Up to 610 N of thrust reaches this part from four plastic fingers in a plug's cable gland. It must turn that thrust into grip on a cable of 6 to 15 mm, and pass it on to a rubber seal. The datum is a flat bulkhead; measure backwards. The seal lies on it, 28.4 mm across and 6 mm thick, and may be squeezed by a quarter at most. The neck around is bored 36.9 mm at the bulkhead and widens to 37.6 mm. On each of two opposite sides it has a pair of ribs, 3 mm apart, with inner faces 16.6 mm from the axis. The fingers stand at 45 degrees to these and are 7.6 to 8.8 mm wide. Their rounded heels lie about 13 mm back and 9 mm from the axis when shut, and come forward by 9 mm while closing by about 5 mm. A keyed skirt, 34.2 mm inside at its front end, surrounds the fingers. Midway between them it has four gaps, about 8 mm wide and open to the front. Outdoor use, 300,000 a year.

Steady thrust on small ramps would make plain nylon creep, so the ring is injection moulded in PA6 with 30% glass.

Each finger has its own ramp at 30 degrees: 9 mm of travel closes it by 9 x tan 30° = 5.2 mm. The ramps lie in channels that narrow from 9.6 to 8.2 mm between guide walls, so the fingers cannot slip sideways. Behind their faces the ramps are cored out to avoid thick lumps.

The body is 33.2 mm across, just inside the ribs and the skirt. Four fins, 3 mm wide and tapered, centre it in the neck. Two of them run between the pairs of ribs and keep it from turning.

At the front, a recess 4.5 mm deep holds the 6 mm seal. The rim round it meets the bulkhead when the seal is squeezed by 25% and carries any further thrust. The cable's passage is 16 mm across.

The part in CadQuery (millimetres):

```python
"""Pinch ring. X runs forward along its axis, and the bulkhead lies at x = 46.

Only BULKHEAD_X and NUT_X are measured from elsewhere in the plug; their difference gives the 46.
"""

from math import radians, tan
import cadquery as cq

DRAFT = 0.6
SLOPE = tan(radians(DRAFT))
PLAY = 0.2
COLLAR_R = 27.5
NECK_BORE_R = 18.8
BULKHEAD_X = -59.5
NUT_X = -105.5
PASSAGE_R = 8
FINGERS = 4
HEEL = (33, 9.3)
SEAL_R = 14.2
SEAL_T = 6
SEAL_SQUEEZE = 1
SEAL_X = BULKHEAD_X - NUT_X - SEAL_T + SEAL_SQUEEZE
RING_X, RING_R, RING_BORE_R, RING_FLOOR_X = 20, 16.6, 14.8, SEAL_X - 2.5
RAMP_ANGLE, RAMP_W, FIN_W = 30, 9.6, 3
RAMP_CORING = [(SEAL_X, 10.6), (SEAL_X, 13.7), (29.5, 13.5), (29.5, 12.9), (34, 10.8)]


def turned(points):
    """Revolves (x, radius) points about the X axis."""
    return cq.Workplane("XZ").polyline(points).close().revolve(360, (0, 0, 0), (1, 0, 0))


def around(body, count, start=0):
    """Copies of a body, spread evenly about the X axis."""
    return [body.rotate((0, 0, 0), (1, 0, 0), start + 360 * k / count) for k in range(count)]


def rib(points, back_w, front_w):
    """A side outline of (x, radius) points, as a bar whose width tapers along X."""
    back, front = min(p[0] for p in points), max(p[0] for p in points)
    plan = (
        cq.Workplane("XY")
        .polyline([(front, front_w / 2), (back, back_w / 2), (back, -back_w / 2), (front, -front_w / 2)])
        .close()
        .extrude(2 * COLLAR_R, both=True)
    )
    return cq.Workplane("XZ").polyline(points).close().extrude(COLLAR_R, both=True).intersect(plan)


def oblong(back, front, inner, outer):
    return [(back, inner), (front, inner), (front, outer), (back, outer)]


def ramp_point(radius):
    """Where a ramp of the pinch ring, which rests on a shut finger's heel, has this radius."""
    return HEEL[0] - 0.6 + (HEEL[1] - radius) / tan(radians(RAMP_ANGLE)), radius


rim = SEAL_X + 0.75 * SEAL_T  # the rim stops the squeeze at a quarter
bore = turned([(RING_X, 0), (RING_X, RING_BORE_R + PLAY), (RING_FLOOR_X, RING_BORE_R), (RING_FLOOR_X, 0)])

coring = bore
guide = rib(oblong(RING_X, RING_FLOOR_X, 0, RING_R), RAMP_W + 2.4, RAMP_W + 2.8)
for tool in around(guide, FINGERS, 180 / FINGERS):
    coring = coring.cut(tool)

# A finger runs between two guide walls on a ramp, which is cored from the front
channel = (
    rib(
        [(RING_X, 0), (RING_X, RING_R), ramp_point(RING_R - 1), ramp_point(PASSAGE_R - 2), (RING_FLOOR_X, 0)],
        RAMP_W,
        RAMP_W - 1.4,
    )
    .intersect(bore)
    .union(rib(RAMP_CORING, RAMP_W - 3.3, RAMP_W - 3))
)

# Fins centre it in the neck and key it there
fin = (
    cq.Workplane("YZ", origin=(RING_X, 0, 0))
    .rect(2 * (NECK_BORE_R - 2 * PLAY), FIN_W)
    .extrude(rim - RING_X, taper=DRAFT)
)
part = fin.union(fin.rotate((0, 0, 0), (1, 0, 0), 90))

# Cup, with the cable's passage and the seal's recess
part = part.union(turned([(RING_X, 0), (RING_X, RING_R), (rim, RING_R - (rim - RING_X) * SLOPE), (rim, 0)]))
part = part.cut(
    turned(
        [
            (RING_X, 0),
            (RING_X, PASSAGE_R + 0.3),
            (SEAL_X, PASSAGE_R),
            (SEAL_X, SEAL_R + 0.1),
            (rim, SEAL_R + PLAY),
            (rim, 0),
        ]
    )
)
part = part.cut(coring)
for tool in around(channel, FINGERS, 180 / FINGERS):
    part = part.cut(tool)

result = part
```
